When a walking robot's left knee bends, the opening in the thigh's covers exposes the joint. Design a cover on the shank that closes the front of it. The knee axis runs along y, outward; x is forward and z up the shank.

- Fixing: the shank frame's front face at x = 24, with M3 threads at y = −12 and 14, z = −55.
- Inside: the knee reducer, 70 mm across on the axis.
- Sides: the thigh's opening runs from y = −41 to 64.
- In front: the thigh cover's inner face is about 45 mm ahead of the axis. On the straight leg its hem is 6 mm above it.

The knee bends from 0 to 120°. Walking uses up to about 60°, and over that range no gap should show. To be switched off, the robot squats to 120°. There is no load but an occasional knock. Make three a year.

A cover that slides under another while it turns has to be a piece of a drum about the knee axis. The radius is 42 mm outside and 39.5 mm inside. That leaves about 3 mm to the thigh cover in front and 4.5 mm to the reducer.

The drum reaches up to 70° above the forward direction. The hem sits at about 8°, so the joint stays closed up to 62° of bend. Beyond that the front opens, which walking doesn't reach. The squat does: at 120° the opening is about 40 mm high, enough for fingers. When the robot rises, the drum's edge shears past the hem with up to 2.5 kN (107 Nm at 42 mm). A longer drum can't cure this, because the leg's cables come down just behind its upper edge. So the thigh cover's designer is asked for a hand-crush warning, 25 mm high, just above the hem, and hands stay off the knee unless the main switch is off and the robot rests on its stops in the squat. Standing is not safe: a live robot can squat and rise again at any moment.

It runs from y = −40 to 63, 1 mm clear of the opening on each side. Below, a 3 mm flange lies flat on the shank frame and takes two M3 screws from the front.

PA12 powder printing suits three a year. The wall is 2.5 mm because panel grooves take 0.8 mm of it. There is also a small slot in the front, 16 × 3 mm. Cut right through the wall, it would show as a gap in walking, so it is a recess 0.8 mm deep, like the grooves.

CAD program (build123d, mm):

```python
"""Left knee cover. A drum on the shank that slides under the thigh's covers."""

import math
from types import SimpleNamespace as Sizes
from build123d import *

X = Vector(1, 0, 0)
Y = Vector(0, 1, 0)
CLEAR = {2: 2.4, 2.5: 2.9, 3: 3.4, 4: 4.5, 5: 5.5}
SHIN = Sizes(half=24, top=-62, bottom=-135, lug=8, lug_r=27, crotch=-48, wall=9, web=3, screw_x=15, screw_z=(-72, -125), cover_z=-55, clip=(-34, -90), cradle=8.5)
WALL = 2
BOSS = Sizes(d=10, floor=3, well=6.4, rib=30)
GROOVE = Sizes(width=1.2, depth=0.8)
KNEE_DRUM = Sizes(r=42, upto=70, y0=-40, y1=63, screws=(-12, 14), seams=(-12, 36), cross_seams=(16, -14), slot=(16, 3), slot_at=8)
SUB = Mode.SUBTRACT
LOW, HIGH = (Align.CENTER, Align.CENTER, Align.MIN), (Align.CENTER, Align.CENTER, Align.MAX)


def face(origin, normal, x_dir=None):
    """A work plane whose normal points out of the material."""
    return Plane(origin, x_dir or (Y if abs(normal.X) > 0.9 else X), normal)


def turned(r, angle):
    return r * math.cos(math.radians(angle)), r * math.sin(math.radians(angle))


def block(x0, x1, y0, y1, z0, z1, mode=Mode.ADD):
    with Locations(((x0 + x1) / 2, (y0 + y1) / 2, (z0 + z1) / 2)):
        Box(abs(x1 - x0), abs(y1 - y0), abs(z1 - z0), mode=mode)


def studs(plane, spots, d, height, mode=Mode.ADD):
    with Locations(*[plane.location * Pos(*s) for s in spots]):
        Cylinder(d / 2, height, align=LOW, mode=mode)


def holes(plane, spots, d, depth):
    with Locations(*[plane.location * Pos(*s) for s in spots]):
        Cylinder(d / 2, depth, align=HIGH, mode=SUB)


def lathe(profile, mode=Mode.ADD, plane=Plane.XY):
    """Revolves (radius, height) points about the plane's normal."""
    outline = Face(Wire.make_polygon([plane.from_local_coords((r, 0, z)) for r, z in profile]))
    revolve(outline, Axis(plane.origin, plane.z_dir), mode=mode)


def prism(plane, outline, start, end, mode=Mode.ADD):
    """Extrudes a sketch, or a list of corners, between two heights over the plane."""
    sketch = Face(Wire.make_polygon(outline)) if isinstance(outline, list) else outline
    extrude(plane.offset(start).location * sketch, end - start, dir=plane.z_dir, mode=mode)


def beside(outline, y0, y1, mode=Mode.ADD):
    """Extrudes an outline in (x, z) from y0 to y1."""
    prism(Plane.XZ, outline, -y1, -y0, mode)


k, g = KNEE_DRUM, GROOVE
with BuildPart() as cover:
    studs(face((0, k.y0, 0), Y), [(0, 0)], 2 * k.r, k.y1 - k.y0)
    beside([(SHIN.half, -k.r), (60, -k.r), (60, 60), turned(60, k.upto), (0, 0), (SHIN.half, -k.r * 0.7)], k.y0, k.y1, Mode.INTERSECT)
    block(SHIN.half, SHIN.half + BOSS.floor, k.y0, k.y1, SHIN.top + 1, -0.7 * k.r)
    studs(face((0, k.y0, 0), Y), [(0, 0)], 2 * (k.r - WALL - 0.5), k.y1 - k.y0, SUB)
    for y in k.seams:
        lathe([(k.r - g.depth, y), (k.r + 1, y), (k.r + 1, y + g.width), (k.r - g.depth, y + g.width)], SUB, face((0, 0, 0), Y))
    with Locations(*[Rot(0, -angle, 0) * Pos(k.r, (k.y0 + k.y1) / 2, 0) for angle in k.cross_seams]):
        Box(2 * g.depth, k.y1 - k.y0, g.width, mode=SUB)
    with Locations(Rot(0, -k.slot_at, 0) * Pos(k.r, sum(k.seams) / 2, 0)):
        Box(2 * g.depth, *k.slot, mode=SUB)  # a blind recess, as deep as the grooves
    holes(face((SHIN.half + BOSS.floor, 0, SHIN.cover_z), X), [(y, 0) for y in k.screws], CLEAR[3], BOSS.floor)

result = cover.part
```
